A forklift's lifting boom consists of two upright side plates, 128 mm apart inside. Close its back between the crown, where the top edge bends, and the point above the main pivot. That stretch of edge is straight and 360 mm long.

When the boom lifts, this edge is in tension: reckon with 30 kN at the crown, falling to nothing at the pivot. At the pivot end a sleeve lies 8 mm below the edge line. At the crown end the ram's eye comes within 14 mm of it. Its face should not stand above the side plates; a low screw head may.

The paint shop also needs a place on this piece to hang the 36 kg boom by an eye, and the opening must be closed afterwards.

What is asked for is a tension member that also ties the two sides together. A flat strip welded between them does both: 128 × 360 mm, laser-cut from 4 mm S355. It lies flush with the side plates' edges.

If the strip took the whole 30 kN alone, its 512 mm² would see 59 MPa. The thickness could grow little anyway, because 4 mm leaves just 4 mm to the pivot sleeve.

For the paint shop there is one plain 9 mm hole, 211 mm from the crown and 35 mm off the centre line. The boom's 36 kg pull on it with about 350 N, but not straight. The boom's centre of mass lies about 190 mm beyond the crown, so 400 mm from the hole, and 190 mm below the strip. The pull therefore leans 65° from the hole's axis, and 320 N of it go sideways. On a plain M5 eye, 15 mm above the face, that would make 4.8 N m, or 750 MPa in the M5 core, where even a class 8.8 shank yields at 640.

The hole therefore takes an M8 swivel eye rated for side pull, with a nut behind the strip, which a spanner reaches through the boom's open underside. Afterwards a short M8 button-head screw and nut close the hole.

CAD program (build123d, mm):

```python
"""Back strip."""

import math
from build123d import *

PIVOT = Vector(821, 896)
BOOM_W = 140
BOOM_T = 6
BOOM_R = 46
CROWN = Vector(459, 921)
BOOM_X = BOOM_W / 2 - BOOM_T
STRIP_T = 4
STRIP_SCREW = (35, 211)


def polar(length, degrees):
    return Vector(length * math.cos(math.radians(degrees)), length * math.sin(math.radians(degrees)))


def heading(v):
    return math.degrees(math.atan2(v.Y, v.X))


def tangent(centre, radius, point, hand):
    """Where a line from the point touches the circle; hand 1 is the one anticlockwise of the point."""
    reach = Vector(point) - centre
    return centre + polar(radius, heading(reach) + hand * math.degrees(math.acos(radius / reach.length)))


BACK_END = tangent(PIVOT, BOOM_R, CROWN, -1)
BACK_L = (BACK_END - CROWN).length


def holes(points, d):
    """Through holes along Z."""
    with Locations(*points):
        Hole(d / 2)


def block(x, y, z, mode=Mode.ADD):
    """A box between the ends of three ranges."""
    with Locations((min(x), min(y), min(z))):
        Box(*(abs(b - a) for a, b in (x, y, z)), align=Align.MIN, mode=mode)


with BuildPart() as p:
    block((-BOOM_X, BOOM_X), (0, BACK_L), (0, STRIP_T))
    holes([STRIP_SCREW], 9)  # clears the paint shop's M8 swivel eye, then the M8 screw that closes it

result = p.part
```
